Two hundred a year are needed of the block that takes disinfectant, at up to 0.04 bar, from a robot's lift-out tank, lets a solenoid valve shut it off, and always leaves the tank a way to a G1/4 drain fitting below. It hangs under a 6 mm plate with a 34 mm hole on the tank outlet's axis and M4 clearance holes 24 mm to each side; from the plate's underside, the outlet's 23.8 mm nose reaches 12 mm down, with its O-ring (20 x 2.5) at 4 mm, and a 4 x 19 mm pin must stand up to 5 mm below the plate to open its check valve. The valve operator (M16 x 1.5, 8 mm plunger, closing on a 4 mm port 24 mm behind its sealing face) comes from the front, 58 mm down; an 11.9 mm pipe with an O-ring comes from the back at that height and ends 7.5 mm behind the axis, and a basin wall stands 17.5 mm behind it. Spilt liquid on the plate must stay out.

Polypropylene withstands the disinfectant and cuts cleanly. Neck and socket are turned from 60 mm rod in one chucking, so that bore and neck are concentric; flats, cavity and passages follow on the mill and in a jig.

The 24 mm bore squeezes the nose's ring by 20%, and a 3 mm chamfer leads it in. The neck seals in the plate with its own O-ring and stands 3 mm above it, as a dam against spills.

An 8 mm passage drops from the bore's floor, 7.5 mm ahead of the axis, which leaves the middle for the pin in its 3.9 mm press hole. It crosses the solenoid's cavity and runs on to the G1/4 port. The drain therefore never depends on the valve. From the cavity only the 4 mm port leads on to the pipe's seat.

The back flat, 17 mm from the axis, clears the basin by 0.5 mm.

The part in build123d (millimetres):

```python
"""Feed socket. The outlet's axis is x = y = 0 and the front is -y; z is the height in the robot, where the plate's underside is z = 480."""

import math
from build123d import *

TANK_PLATE_Z = 480
FEED_D = 60
FEED_Z = 396
FEED_TOP = 489
FEED_FRONT = -26
FEED_BACK = 17
FEED_SCREW_X = 24
FEED_SCREW_DEEP = 12
FEED_NECK_D = 34
FEED_NECK_RING = (30, 2.5)
FEED_NECK_RING_Z = 483
FEED_PLAY = 0.1
FEED_BORE, FEED_FLOOR_Z, FEED_LEAD_IN, DROP_D, DROP_Y = 24, 464, 3, 8, -7.5  # the drop leads past the solenoid's plunger to the tank's drain
FEED_OUTSIDE = [(FEED_D / 2, FEED_Z), (FEED_D / 2, TANK_PLATE_Z), ((FEED_NECK_D - FEED_PLAY) / 2, TANK_PLATE_Z), ((FEED_NECK_D - FEED_PLAY) / 2, FEED_TOP, -0.8)]
FEED_INSIDE = [(FEED_BORE / 2, FEED_TOP, -FEED_LEAD_IN), (FEED_BORE / 2, FEED_FLOOR_Z)]
OPENER_HOLE = 3.9
OPENER_DEEP = 8
SOLENOID_THREAD = 16
SOLENOID_PITCH = 1.5
CAVITY_DEEP = 24
CAVITY_TAP_DEEP = 12
CAVITY_SEAT_D = 4
FEED_PIPE_D = 12
FEED_PIPE_Z = 422
FEED_PIPE_SEAT = 10
FEED_PIPE_MOUTH = 15
PIPE_THREAD = 13.157
DRAIN_CORE = 11.8
DRAIN_TAP_DEEP = 11
DRAIN_CORE_DEEP = 14
PITCH = {3: 0.5, 4: 0.7, 5: 0.8, 6: 1, 8: 1.25, 10: 1.5}
GROOVE_W = {2: 2.6, 2.5: 3.3, 3: 4}  # O-ring grooves by cord
UP = (Align.CENTER, Align.CENTER, Align.MIN)
DOWN = (Align.CENTER, Align.CENTER, Align.MAX)


def stretches(corners, close=True):
    """The straights (a, b) and arcs (a, middle, b) along corners."""
    spots, legs = [Vector(c[0], c[1]) for c in corners], []
    for k, here in enumerate(spots):
        size = corners[k][2] if len(corners[k]) > 2 and (close or 0 < k < len(spots) - 1) else 0
        if not size:
            legs.append((here,))
            continue
        back, on = (spots[k - 1] - here).normalized(), (spots[(k + 1) % len(spots)] - here).normalized()
        half = math.acos(back.dot(on)) / 2
        if size < 0:
            legs.append((here - back * size, here - on * size))
        else:
            middle = here + (back + on).normalized() * (size / math.sin(half) - size)
            legs.append((here + back * size / math.tan(half), middle, here + on * size / math.tan(half)))
    out = []
    for leg, following in zip(legs, legs[1:] + [legs[0] if close else None]):
        if len(leg) > 1:
            out.append(leg)
        if following and (following[0] - leg[-1]).length > 1e-6:
            out.append((leg[-1], following[0]))
    return out


def section(corners, plane=Plane.XZ):
    """The closed sketch through corners."""
    with BuildSketch(plane) as sketch:
        with BuildLine():
            for leg in stretches(corners):
                Line(*leg) if len(leg) == 2 else ThreePointArc(*leg)
        make_face()
    return sketch.sketch


def to_axis(corners):
    """The outline closed along the axis."""
    return [*([(0, corners[0][1])] if corners[0][0] > 1e-6 else []), *corners, *([(0, corners[-1][1])] if corners[-1][0] > 1e-6 else [])]


def mirrored(x, y):
    return [(x, y), (-x, y)]


def drilled(d, deep):
    """The room of a blind hole below z = 0, with the drill's point."""
    with BuildPart() as hole:
        revolve(section([(0, 0), (d / 2, 0), (d / 2, -deep), (0, -deep - 0.3 * d)]), Axis.Z)
    return hole.part


def tapped(d, deep):
    """The room of a blind tapped hole below z = 0."""
    with BuildPart() as hole:
        add(drilled(d - PITCH[d], deep + 3 * PITCH[d]))
        Cylinder(d / 2, deep, align=DOWN)
        Cone(d / 2 - 0.6, d / 2 + 0.4, 1, align=DOWN)
    return hole.part


def groove(ring, z, inside=False):
    """The section of an O-ring's groove at height z, in a shaft or in a bore."""
    bore, cord = ring
    r, half = bore / 2 + cord * inside, GROOVE_W[cord] / 2
    out = r - cord if inside else r + cord
    return section([(r, z - half), (out, z - half), (out, z + half), (r, z + half)])


BACKWARD, FLIP = Rot(-90, 0, 0), Rot(180, 0, 0)  # z toward the back, z downward
SOLENOID = Pos(0, FEED_FRONT, FEED_PIPE_Z) * Rot(90, 0, 0)  # where the valve operator seals, z toward the front


def pipe_seat():
    """The room for the feed pipe's end below z = 0, with a lead-in for its ring."""
    with BuildPart() as seat:
        add(drilled(FEED_PIPE_D, FEED_PIPE_SEAT))
        Cone(FEED_PIPE_D / 2, FEED_PIPE_MOUTH / 2, (FEED_PIPE_MOUTH - FEED_PIPE_D) / 2, align=DOWN)
    return seat.part


with BuildPart() as socket:
    revolve(section(to_axis(FEED_OUTSIDE + FEED_INSIDE)), Axis.Z)
    revolve(groove(FEED_NECK_RING, FEED_NECK_RING_Z), Axis.Z, mode=Mode.SUBTRACT)
    with Locations((0, (FEED_FRONT + FEED_BACK) / 2, FEED_Z)):  # flats
        Box(2 * FEED_D, FEED_BACK - FEED_FRONT, FEED_TOP - FEED_Z, align=UP, mode=Mode.INTERSECT)
    with Locations((0, 0, FEED_FLOOR_Z)):
        Cylinder(OPENER_HOLE / 2, OPENER_DEEP, align=DOWN, mode=Mode.SUBTRACT)
    with Locations(Pos(0, DROP_Y, FEED_Z) * FLIP):  # G1/4 for the tank's drain
        add(drilled(DROP_D, FEED_FLOOR_Z - FEED_Z + 1), mode=Mode.SUBTRACT)
        add(drilled(DRAIN_CORE, DRAIN_CORE_DEEP), mode=Mode.SUBTRACT)
        Cylinder(PIPE_THREAD / 2, DRAIN_TAP_DEEP, align=DOWN, mode=Mode.SUBTRACT)
    with Locations(SOLENOID):  # M16 x 1.5; the plunger shuts on the cavity's floor
        Cylinder(SOLENOID_THREAD / 2, CAVITY_TAP_DEEP, align=DOWN, mode=Mode.SUBTRACT)
        CounterBoreHole(CAVITY_SEAT_D / 2, (SOLENOID_THREAD - SOLENOID_PITCH) / 2, CAVITY_DEEP)
    with Locations(Pos(0, FEED_BACK, FEED_PIPE_Z) * BACKWARD):
        add(pipe_seat(), mode=Mode.SUBTRACT)
    with Locations(*[(x, y, TANK_PLATE_Z) for x, y in mirrored(FEED_SCREW_X, 0)]):
        add(tapped(4, FEED_SCREW_DEEP), mode=Mode.SUBTRACT)

result = socket.part
```
